Please draw the rear cover of a tilting camera head on a toy drone. 100,000 a year, used in dry weather.

Work from the centre of the tilt axis with the camera looking down: x along the axis, -y to the nose, z up. The lens half ends at z = 0, with a rim 20.6 mm wide from y -11.1 to 5.4, its corners rounded 2.8 mm at the nose and 3.2 mm at the rear. It has 1.1 mm pilot holes, 3.8 deep, at (±2.7, -4.6) for 1.4 × 4 mm screws with 2.7 mm heads.

Both halves close round fixed 4 mm pins, which end at x ±5.2 and carry braking O-rings of 1 mm cord at x ±8.6. A key on each pin, x 5.4 to 6.7, points to -y, 3.6 long and 2 thick. The cover must stop on it when the camera looks straight down. The camera's flat cable, 5.2 × 0.15 mm, leaves upward at y 2.3. Users see this face when the drone is folded.

The cover closes the head, completes its bearings and sets one end of the tilt. It is an ABS moulding with 1.1 mm walls that draws straight off the seam.

It rises 6.3 mm. The sides go up 3 mm and then slope in, and the edges are rounded 1.6 mm, since this is the face on show.

Ribs at the sides hold the upper halves of the 4.2 mm pin bores and the 5.6 mm O-ring grooves. The grooves squeeze the 1 mm cord to 0.8. Next to each bore a rib ends 1 mm above the axis, where it rests on the key's upper flat with the camera looking down. This rib starts inside the screw boss, at x 4.0, and is 0.8 mm thick, from y -3.6 to -2.8. One 1.5 mm thick that started at x 5.0 would leave a gap of only 0.05 to 0.15 mm beside the boss, and mould steel that thin breaks; the face would sink over it too.

The screw heads sink into 2.9 mm wells and clamp a floor 1 mm thick, so 3 mm of each screw bites in the lens half.

The cable leaves by a slot of 6.0 × 1.2 mm. It widens on the inside, so the end of the cable finds its way through during assembly.

Solid blocks round the bores would be about 2.5 mm thick where the wall should be 1.1, and the face on show would sink over them. So the sides are open from the seam up to the 1.1 mm skin, between ribs 0.7 mm thick at their roots. One rib across each pin carries the bore, and three from there to the side wall carry the groove.

The three ribs press on only 2.3 mm of each cord, with about 0.6 N/mm. At a friction of 0.3 on the pin's 2 mm radius, this alone makes the two rings brake with about 1.7 N mm, without the lens half's push from below, and the weight of the 3 g head asks for about 0.1.

The part in FreeCAD (millimetres):

```python
"""Camera back."""

import math
import FreeCAD as App
import Part
from FreeCAD import Vector

SLIGHT = math.tan(math.radians(0.6))  # on ribs and bosses
WALL = 1.1
RIB = 0.7  # at its root, behind the face on show
PLAY = 0.2  # between mouldings that run on each other
CLEAR_SMALL = 1.6
WELL_SMALL = 2.9
TILT_Y = -48.6
HEAD = [(10.3, -11.1, 2.8), (10.3, 5.4, 3.2)]
HEAD_SHOULDER = 3
HEAD_BACK = 6.3
HEAD_BEVEL = 2.5
HEAD_BLEND = 1.6
HEAD_SCREW = (2.7, -4.6)
TRUNNION_D, TRUNNION_END, KEY_R, KEY_T, RING_X, RING_CORD, GROOVE_D = 4, 5.2, 3.6, 2, 8.6, 1, 5.6
FLEX_Y = -46.3
FLEX_W = 5.2


def pair(x, y):
    """A point and its twin across the middle plane."""
    return [(x, y), (-x, y)]


def twin(solid):
    return [solid, solid.mirror(Vector(0, 0, 0), Vector(1, 0, 0))]


def both(half):
    """A symmetric outline from its +x half."""
    return [*half, *[(-p[0], *p[1:]) for p in half[::-1]]]


def oblong(x0, x1, y0, y1):
    return [(x0, y0, 0), (x1, y0, 0), (x1, y1, 0), (x0, y1, 0)]


def outline(points, z=0.0, inset=0.0):
    """A closed wire at height z through counterclockwise convex corners (x, y, radius), moved in by inset."""
    runs = []
    for before, p, after in zip([points[-1], *points], points, [*points[1:], points[0]]):
        u = Vector(p[0] - before[0], p[1] - before[1], 0).normalize()
        v = Vector(after[0] - p[0], after[1] - p[1], 0).normalize()
        corner = Vector(p[0], p[1], z) + Vector(-u.y - v.y, u.x + v.x, 0) * (inset / (1 + u.dot(v)))
        if p[2]:
            half, r = math.acos(u.dot(v)) / 2, max(p[2] - inset, 0.2)
            middle = corner + (v - u).normalize() * (r / math.cos(half) - r)
            runs.append([corner - u * (r * math.tan(half)), middle, corner + v * (r * math.tan(half))])
        else:
            runs.append([corner])
    edges = []
    for run, following in zip(runs, [*runs[1:], runs[0]]):
        if len(run) > 1:
            edges.append(Part.Arc(*run).toShape())
        edges.append(Part.LineSegment(run[-1], following[0]).toShape())
    return Part.Wire(edges)


def prism(points, *levels):
    """An outline raised through levels (z, inset)."""
    return Part.makeLoft([outline(points, z, inset) for z, inset in levels], True, True)


def drafted(points, wide, narrow):
    """An outline that is true at the height wide and draws in toward the height narrow."""
    return prism(points, (wide, 0), (narrow, abs(narrow - wide) * SLIGHT))


def post(x, y, d, tip, root):
    """A boss of diameter d at its tip, or the pin for a hole, with its draft."""
    height = root - tip
    return Part.makeCone(d / 2, d / 2 + height * SLIGHT, height, Vector(x, y, tip))


def head_bearings():
    """Bores of the trunnions and grooves of the O-rings"""
    bore, groove = TRUNNION_D + PLAY, RING_CORD / 2 + 0.15
    start = TRUNNION_END - 0.2
    bearing = Part.makeCylinder(bore / 2, 11 - start, Vector(0, 0, start))
    bearing = bearing.fuse(Part.makeCylinder(GROOVE_D / 2, 2 * groove, Vector(0, 0, RING_X - groove)))
    bearing = bearing.rotated(Vector(0, 0, 0), Vector(0, 1, 0), 90)
    return [bearing, bearing.rotated(Vector(0, 0, 0), Vector(0, 0, 1), 180)]


def head_ribs(root):
    """A rib across each pin for its bore, and three from there to the wall for the groove"""
    face = RING_X - RING_CORD / 2 - 0.05  # the groove trims it by 0.1
    plans = [oblong(face - RIB, face, -3.9, 3.7)]
    plans += [oblong(face - RIB / 2, HEAD[0][0] - 0.6, y - RIB / 2, y + RIB / 2) for y in (-1.9, 0, 1.9)]
    return [rib for plan in plans for rib in twin(drafted(plan, root, 0))]


def make_camera_back():
    ceiling = HEAD_BACK - WALL
    back = prism(both(HEAD), (0, 0), (HEAD_SHOULDER, 0.08), (HEAD_BACK, HEAD_BEVEL - 0.3))
    rings = [e for e in back.Edges
             if min(abs(e.CenterOfMass.z - z) for z in (HEAD_SHOULDER, HEAD_BACK)) < 1e-4]
    back = back.makeFillet(HEAD_BLEND, rings)
    back = back.cut(prism(both(HEAD), (0, WALL), (HEAD_SHOULDER - 0.3, WALL + 0.07), (ceiling, HEAD_BEVEL + 0.3)))

    # Inside: ribs of the bearings, and stop ribs that run into the screw bosses
    stop = drafted(oblong(TRUNNION_END - 1.2, TRUNNION_END + 2.5, -KEY_R, 0.8 - KEY_R), HEAD_BACK, KEY_T / 2)
    room = prism(both(HEAD), (0, 0.5), (HEAD_SHOULDER, 0.6), (HEAD_BACK - 0.5, HEAD_BEVEL))
    back = back.fuse([s.common(room) for s in (*head_ribs(HEAD_BACK), *twin(stop))]).removeSplitter()
    back = back.cut(head_bearings())

    screws = pair(*HEAD_SCREW)
    back = back.fuse([post(x, y, WELL_SMALL + 1.8, 0, ceiling + 0.2) for x, y in screws]).removeSplitter()
    for x, y in screws:
        back = back.cut(post(x, y, WELL_SMALL, 1, HEAD_BACK))
        back = back.cut(post(x, y, CLEAR_SMALL, 0, 1))

    # Slot of the flex, with a lead-in
    slot = FLEX_Y - TILT_Y
    side = FLEX_W / 2 + 0.4
    profile = [(slot - 1.6, ceiling - 0.5), (slot + 0.6, ceiling - 0.5), (slot + 0.6, HEAD_BACK + 1),
               (slot - 0.6, HEAD_BACK + 1), (slot - 0.6, ceiling + 0.5)]
    wire = Part.makePolygon([Vector(-side, y, z) for y, z in [*profile, profile[0]]])
    return back.cut(Part.Face(wire).extrude(Vector(2 * side, 0, 0)))


result = make_camera_back()
Part.show(result)
```
